On the side of a robot's moving elbow cover, one plate must bring in the cable conduit and offer the gripper its air and signals. The cover has a flat seat of about 146 × 68 mm round an opening of 114 × 54 mm, with M5 threads 64 mm either side of its centre lengthwise and 26 mm above and below. The plate must take a conduit fitting with an M36 × 2 thread and a Ø52 mm collar, an M14 × 1 air union of 17 mm across flats at 6 bar, and a Ø20 mm socket with a 30 mm square flange held by M3 screws on a 23 mm square. The conduit tugs at its fitting as the arm moves, dust must stay out, and 200 are needed a year.

The conduit fitting is the largest item and takes the tugging, so it sets the thickness: 6 mm gives the M36 × 2 thread three full turns. The M14 × 1 air union gets six. 6061 plate taps cleanly and adds little mass to a moving arm.

The fitting sits 33 mm to one side of the centre, where its collar clears the nearest screw head by 8 mm. The socket goes 44 mm to the other side, with the air union between them. All three pass through the 114 × 54 mm opening behind. Union and socket flange are only about 1 mm apart, so the union is tightened first.

The outline matches the seat, 146 × 68 mm with R8 corners, and leaves a closed land round the opening for sealant. A laser cuts the blank; the holes and threads are made on the mill. Four Ø5.5 holes take the cover's screws.

CAD program (CadQuery, mm):

```python
"""Port plate."""

import cadquery as cq


def corners(u, v):
    return [(u, v), (-u, v), (-u, -v), (u, -v)]


CONDUIT_THREAD = 36
PORT_LENGTH, PORT_HEIGHT, PORT_PLATE = 146, 68, 6
PORT_SCREWS, PORT_SCREW_CLEAR = corners(64, 26), 5.5
USER_SOCKET_D, USER_SOCKET_HOLES, AIR_THREAD = 20, corners(11.5, 11.5), 14
USER_SOCKET_THREAD = 3
PORT_CONDUIT, PORT_AIR, PORT_USER = (33, 3), (-18, 11), (-44, -3)


def make_port_plate():
    user_screws = [(PORT_USER[0] + u, PORT_USER[1] + v) for u, v in USER_SOCKET_HOLES]
    return (
        cq.Workplane("XY")
        .box(PORT_LENGTH, PORT_HEIGHT, PORT_PLATE, centered=(True, True, False))
        .edges("|Z")
        .fillet(8)
        .faces(">Z")
        .workplane(origin=(0, 0, PORT_PLATE))
        # Conduit fitting
        .pushPoints([PORT_CONDUIT])
        .hole(CONDUIT_THREAD)
        # Air fitting
        .pushPoints([PORT_AIR])
        .hole(AIR_THREAD)
        # User socket
        .pushPoints([PORT_USER])
        .hole(USER_SOCKET_D + 0.5)
        # User socket screws
        .pushPoints(user_screws)
        .hole(USER_SOCKET_THREAD)
        # Screw holes
        .pushPoints(PORT_SCREWS)
        .hole(PORT_SCREW_CLEAR)
    )


result = make_port_plate()
```
